A camera tray on a drone swings on two pins; this is the one opposite the gear. Going inward from the outer face of the supporting arm, the pin passes a bearing of 4 mm bore and 4 mm width, whose inner ring is 5.6 mm across and outer ring 9 mm, then a loose spacer with a 4.1 mm bore up to the tray's cheek at 9 mm, and ends in an M4 nut fixed in the cheek, threaded from 9.6 to 12.5 mm. Nothing may stand out past the nut, where the camera sits. The pin carries 6.4 N and must draw the inner ring, spacer and cheek together, yet come out with a plain screwdriver. 100 a year.

A shoulder screw does all of this in one turned piece. Free-cutting brass takes a fine finish on the journal and does not rust.

The shank is 12.5 mm long, so it ends flush with the nut. Its last 4.5 mm are threaded M4, and the thread starts inside the spacer, well clear of the bearing. The journal is 3.98 mm, which slides through the bearing's 4 mm bore by hand.

Under the 9 mm head is a step, 5.5 mm across and 1 mm high. It presses on the inner ring only. Without it, the head would rub on the outer ring and brake the tilt.

The load acts 7.6 mm from the nut's first thread, which gives at most 16 MPa at the thread's core. The head is 4 mm thick, with a slot 1 mm wide and 1.5 mm deep.

The model, in CadQuery:

```python
"""Right pivot."""

import cadquery as cq

ARM_T = 5
RIGHT_ARM_X = 38
PIVOT_D, PIVOT_HEAD, PIVOT_STEP, PIVOT_THREAD, PIVOT_SLOT, PIVOT_TIP_X = 4, (9, 4), (5.5, 1), 4.5, (1, 1.5), 30.5
PIVOT_JOURNAL_D = 3.98  # slides into the 684's bore, which the crest of the M4 6g thread also passes
RIGHT_PIVOT_L = RIGHT_ARM_X + ARM_T - PIVOT_TIP_X

length = RIGHT_PIVOT_L

r, journal, run_out, top = PIVOT_D / 2, PIVOT_JOURNAL_D / 2, PIVOT_THREAD - length, PIVOT_STEP[1] + PIVOT_HEAD[1]

# The half section (radius, z) of the turned piece.
half = [
    (0, -length),
    (r - 0.5, -length),
    (r, 0.5 - length),
    (r, run_out),
    (journal, run_out + 0.5),
    (journal, 0),
    (PIVOT_STEP[0] / 2, 0),
    (PIVOT_STEP[0] / 2, PIVOT_STEP[1]),
    (PIVOT_HEAD[0] / 2, PIVOT_STEP[1]),
    (PIVOT_HEAD[0] / 2, top),
    (0, top),
]
pivot = cq.Workplane("XZ").polyline(half).close().revolve(360, (0, 0), (0, 1))

slot = cq.Workplane("XY", origin=(0, 0, top)).box(2 * PIVOT_HEAD[0], *PIVOT_SLOT, centered=(True, True, False))
pivot = pivot.cut(slot.translate((0, 0, -PIVOT_SLOT[1])))

result = pivot
```
